This part bolts a pneumatic gripper to a robot and holds its cylinders. Heights are from the robot face.

- Robot: three M6 screws at 90°, 210° and 330°, two 5 mm dowels at 0° and 180°, all on a 68 mm circle.
- Lower piston: 32 mm bore, 10 mm high, 9.72 mm stroke, air on both sides. It starts at height 3.5 on a 57 × 3 mm cover, held by four M3 × 8 countersunk screws at radius 24.5 (45°, 135°, 225° and 315°). Its 16 mm rod leaves upward.
- Upper piston: 44 mm bore, round the same rod, air below only, starting at 27.7.
- A guide plate ends the upper stroke at 43.25 and must stay seated in the housing.
- Ring piston outside: slides on 56 mm diameter from 29, which leaves 0.5 mm under it for the air; its 48.2 mm bore flange rests at 38.5.
- Housing: 85 mm diameter, joined at 28.5 by three M4 × 35 screws at radius 37 (30°, 150° and 270°) and located by two 3 × 10 mm dowels at radius 37.5 (60° and 240°).
- Air to 8 bar through M5 fittings. 200 a year.

Three pistons share one axis here, so their faces should come from one piece. I turn it from 7075 aluminium bar, drill it and hard anodise it for the seals.

The lower cylinder opens downward and the upper one upward. The wall between them runs from 23.2 to 27.7 mm, and its groove holds a 2 mm O-ring on the rod. The lower cylinder's top port opens into a 33.4 mm undercut, so the piston seal never crosses a hole edge.

The upper cylinder stands up as a tower. Outside it is 56 mm for the ring piston, then steps to 47.8 mm at height 38.5 to carry the flange. The wall above the step is 1.9 mm: 0.8 MPa × 22 / 1.9 gives 9 MPa.

The tower ends at 43.05 mm, 0.2 mm short of the guide plate, so the joint face closes first. Seal entries have 20° ramps. Drilled galleries replace hoses.

CAD program (FreeCAD, mm):

```python
"""Base."""

import math
import FreeCAD as App
import Part
from FreeCAD import Vector

BODY_D = 85
SEAM_Z = 28.5
FOOT_CHAMFER = 0.8
SEAM_CHAMFER = 0.4
FRONT = -90
JAW_ANGLES = [FRONT + 60 * k for k in range(6)]  # the even ones are set A, moved by the lower piston, the odd ones set B, moved by the upper one
LEAD = 0.3  # chamfer at the mouth of a hole
RAMP = (0.4, 1.1)  # 20 degree lead-in for an O-ring: across, along
PISTON_PLAY = 0.3  # pistons and the lower one's rod, rod A, touch their bores only with seals, guide bands and a bush that the upper piston carries
PRESS = 0.02  # a hole that holds a pin is reamed so much under it
DRILL_POINT = 140
PITCH = {2: 0.4, 2.5: 0.45, 3: 0.5, 4: 0.7, 5: 0.8, 6: 1}
GLAND = (1.7, 2.7)  # groove of the 2 mm O-ring on the rod: depth from the running face, width
STATIC_GLAND = 1.2  # depth of the seat for the cover's 1.5 mm O-ring
FINGER_HOLES = [15 + 5 * k for k in range(5)]
TRAVEL = {"A": 21, "B": 15}  # of the jaws; the cranks between pistons and jaws, sized below, turn it into the pistons' strokes
PIVOT_R = 35.5
PIVOT_Z = 63.5
PIN_R = {"A": sum(FINGER_HOLES[1:3]) / 2, "B": sum(FINGER_HOLES[2:4]) / 2}  # where a crank's long arm meets its jaw, with the jaw shut: midway between two of the jaw's screw holes
LONG_ARM = 17.5
SHORT_ARM = 8
ARM_SPREAD = 85  # degrees between the arms


def polar(r, angle):
    return r * math.cos(math.radians(angle)), r * math.sin(math.radians(angle))


def lean(triple, travel=0):
    """Degrees by which a crank's long arm leans outward at that jaw travel."""
    return math.degrees(math.asin((PIN_R[triple] + travel - PIVOT_R) / LONG_ARM))


def head_centre(triple, travel=0):
    r, z = polar(SHORT_ARM, 90 + ARM_SPREAD - lean(triple, travel))
    return PIVOT_R + r, PIVOT_Z + z


STROKE = {triple: round(head_centre(triple, travel)[1] - head_centre(triple)[1], 2) for triple, travel in TRAVEL.items()}
PORT_SPREAD = 20
PORT_2 = (FRONT + PORT_SPREAD, 14.5)
PORT_3 = (FRONT - PORT_SPREAD, PORT_2[1])
PORT_THREAD = (5, 4.5)  # M5 air port: size, depth
SPOTFACE_D = 11.5
SPOTFACE_R = 41.5
PASSAGE_D = 2.5
THROTTLE = (3, 4, 1)  # behind ports 2, 3 and 4, so that the jaws cannot slam: thread, length, orifice
THROTTLE_R = 35.2  # its outer end
GALLERY_2_R, GALLERY_3_R = 18.5, 19.5  # upright galleries
COVER = (57, 3)  # diameter, thickness
COVER_SEAT = (57.6, 3.5)  # diameter, depth
COVER_SEAL_D = 43
COVER_SCREW = (3, 8)
COVER_SCREWS = [polar(24.5, 45 + 90 * k) for k in range(4)]
BORE_A = 32
PISTON_A_H = 10
CEILING_A = COVER_SEAT[1] + PISTON_A_H + STROKE["A"]
UNDERCUT = (33.4, 2.3, 0.2)  # out of the seal's way: diameter, width, distance from the ceiling
PORT_4 = (FRONT + 180, round(CEILING_A - 1, 1))  # at the back; it opens into the undercut
ROD_D = 16
ROD_A_D = 15.96  # ground, to run in the bush
BORE_B = 44
FLOOR_B = 27.7
PISTON_B_RIM = (0.5, 8.7)  # from, to
PLATE_SKIRT_Z = FLOOR_B + PISTON_B_RIM[1] + STROKE["B"]
TOWER_TOP = PLATE_SKIRT_Z - 0.2  # the joint face shuts first, and the upper piston's return spring holds the guide plate up on the housing's ledge
TOWER_D = 56  # leaves the ring piston no more thrust than one arm of the star-shaped stripper that it lifts can bear
TOWER_STEP = 38.5  # the piston's flange rests on it
TOWER_TOP_D = 47.8
BODY_SCREWS = [polar(37, a) for a in JAW_ANGLES[::2]]
BODY_SCREW_HOLE = (4.5, 7.5, 6)  # clearance, counterbore, its depth
BODY_DOWEL = (3, 10)
BODY_DOWELS = [polar(37.5, a) for a in (60, 240)]
MOUNT_R = 34
MOUNT_THREAD = (6, 10)  # 3 x M6 and 2 x 5 H7 on PCD 68 for the robot's adapter
MOUNT_HOLES = [polar(MOUNT_R, a) for a in JAW_ANGLES[1::2]]
MOUNT_DOWEL = (5, 8)
MOUNT_DOWELS = [polar(MOUNT_R, a) for a in (0, 180)]
BODY_R = BODY_D / 2


def tapped(d, depth):
    return [(d, depth), (d - PITCH[d], depth + 2 * PITCH[d])]


def reamed(d, depth):
    return [(d, depth), (round(d - 0.2, 1), depth + 0.8)]


def point_length(d):
    return d / 2 / math.tan(math.radians(DRILL_POINT / 2))


COVER_THREAD = tapped(COVER_SCREW[0], COVER_SCREW[1] - COVER[1] + 1)
PORT_HOLE = tapped(*PORT_THREAD)
THROTTLED_PORT = [*PORT_HOLE, (THROTTLE[0], SPOTFACE_R - THROTTLE_R + THROTTLE[1] + 1)]
AIR_PORT = [*THROTTLED_PORT, (PASSAGE_D, SPOTFACE_R - GALLERY_2_R + 0.5)]
BACK_PORT = [*THROTTLED_PORT, (PASSAGE_D, SPOTFACE_R - BORE_A / 2)]
GALLERY_2 = [(PASSAGE_D, PORT_2[1] + 1)]
GALLERY_3 = [(PASSAGE_D, FLOOR_B - PORT_3[1] + 0.5)]
BODY_DOWEL_SEAT = reamed(BODY_DOWEL[0] - PRESS, BODY_DOWEL[1] / 2 + 0.5)


def broken(*corners):
    """A turned contour through (r, z); a third size chamfers that corner, or ramps it by (across, along)."""
    points = []
    for before, (r, z, *size), after in zip((None, *corners), corners, (*corners[1:], None)):
        if not size:
            points.append((r, z))
            continue
        across, along = size[0] if isinstance(size[0], tuple) else size * 2
        for other in (before, after):
            radial = abs(other[1] - z) < 1e-6
            points.append((r + math.copysign(across, other[0] - r), z) if radial else (r, z + math.copysign(along, other[1] - z)))
    return points


def turned(points):
    """A half section through (r, z), revolved about z from the YZ plane."""
    corners = [Vector(0, r, z) for r, z in points]
    half = Part.Face(Part.makePolygon([*corners, corners[0]]))
    return half.revolve(Vector(0, 0, 0), Vector(0, 0, 1), 360)


def groove(root_r, face_r, middle, width):
    """What a square groove takes out."""
    return turned([(r, middle + z * width / 2) for r, z in ((root_r, -1), (face_r, -1), (face_r, 1), (root_r, 1))])


def drill(steps, lead=LEAD):
    """What a stepped hole takes out, from z = 0 down."""
    points, top = [(0, 0), (steps[0][0] / 2 + lead, 0)], lead
    for d, depth in steps:
        points += [(d / 2, top), (d / 2, depth)] if top else [(d / 2, depth)]
        top = depth
    return turned([(r, -z) for r, z in [*points, (0, top + point_length(steps[-1][0]))]])


def placed(shape, place):
    return shape.transformed(place.toMatrix())


def under(at, z=0, angle=0):
    """The place of a hole that enters a face from below."""
    return App.Placement(Vector(*at, z), App.Rotation(Vector(0, 0, 1), angle) * App.Rotation(Vector(1, 0, 0), 180))


def radial(angle, r, z):
    """A place on the body's side: z points outward and y down."""
    turn = App.Rotation(Vector(0, 0, 1), angle - 90) * App.Rotation(Vector(1, 0, 0), -90)
    return App.Placement(Vector(*polar(r, angle), z), turn)


ROD_WAY_R = (ROD_D + PISTON_PLAY) / 2
ROD_SEAL_R = ROD_A_D / 2 + GLAND[0]
COVER_SEAL_Z = COVER_SEAT[1] + STATIC_GLAND
BASE_OUTSIDE = broken((0, 0), (BODY_R, 0, FOOT_CHAMFER), (BODY_R, SEAM_Z, SEAM_CHAMFER), (TOWER_D / 2, SEAM_Z), (TOWER_D / 2, TOWER_STEP, RAMP),
                      (TOWER_TOP_D / 2, TOWER_STEP), (TOWER_TOP_D / 2, TOWER_TOP, LEAD), (0, TOWER_TOP))[1:-1]
BASE_BORE_A = broken((BODY_R, 0), (COVER_SEAT[0] / 2, 0, LEAD), (COVER_SEAT[0] / 2, COVER_SEAT[1]), (COVER_SEAL_D / 2, COVER_SEAT[1]), (COVER_SEAL_D / 2, COVER_SEAL_Z),
                     (BORE_A / 2, COVER_SEAL_Z, RAMP), (BORE_A / 2, CEILING_A), (ROD_WAY_R, CEILING_A, LEAD), (ROD_WAY_R, FLOOR_B - LEAD))[1:]
BASE_BORE_B = broken((ROD_WAY_R + LEAD, FLOOR_B), (BORE_B / 2, FLOOR_B), (BORE_B / 2, TOWER_TOP, RAMP), (TOWER_D / 2, TOWER_TOP))[:-1]
BASE_ROD_GROOVE = (ROD_SEAL_R, ROD_WAY_R, round((CEILING_A + FLOOR_B) / 2, 1), GLAND[1])  # root, face, middle, width
BASE_UNDERCUT = (UNDERCUT[0] / 2, BORE_A / 2, CEILING_A - UNDERCUT[2] - UNDERCUT[1] / 2, UNDERCUT[1])

base = turned([*BASE_OUTSIDE, *BASE_BORE_B[::-1], *BASE_BORE_A[::-1]])
for cut in (BASE_ROD_GROOVE, BASE_UNDERCUT):
    base = base.cut(groove(*cut))
# Ports 2, 3 and 4, and the galleries
for (angle, z), steps in ((PORT_2, AIR_PORT), (PORT_3, AIR_PORT), (PORT_4, BACK_PORT)):
    place = radial(angle, SPOTFACE_R, z)
    base = base.cut(placed(Part.makeCylinder(SPOTFACE_D / 2, 2), place))
    base = base.cut(placed(drill(steps), place))
# The galleries are turned to keep their seams off the small faces where they meet the ports
base = base.cut(placed(drill(GALLERY_2, 0), under(polar(GALLERY_2_R, PORT_2[0]), 0, PORT_2[0] - 90)))
gallery_3_place = App.Placement(Vector(*polar(GALLERY_3_R, PORT_3[0]), FLOOR_B), App.Rotation(Vector(0, 0, 1), PORT_3[0] - 90))
base = base.cut(placed(drill(GALLERY_3, 0), gallery_3_place))
# Mounting face
for at in MOUNT_HOLES:
    base = base.cut(placed(drill(tapped(*MOUNT_THREAD)), under(at)))
for at in MOUNT_DOWELS:
    base = base.cut(placed(drill(reamed(*MOUNT_DOWEL)), under(at)))
for at in COVER_SCREWS:
    base = base.cut(placed(drill(COVER_THREAD), under(at, COVER_SEAT[1])))
for at in BODY_SCREWS:
    base = base.cut(Part.makeCylinder(BODY_SCREW_HOLE[0] / 2, SEAM_Z + 1, Vector(*at, 0)))
    base = base.cut(Part.makeCylinder(BODY_SCREW_HOLE[1] / 2, BODY_SCREW_HOLE[2], Vector(*at, 0)))
# Dowels for the housing
for at in BODY_DOWELS:
    base = base.cut(drill(BODY_DOWEL_SEAT).translated(Vector(*at, SEAM_Z)))

result = base.removeSplitter()
Part.show(result)
```
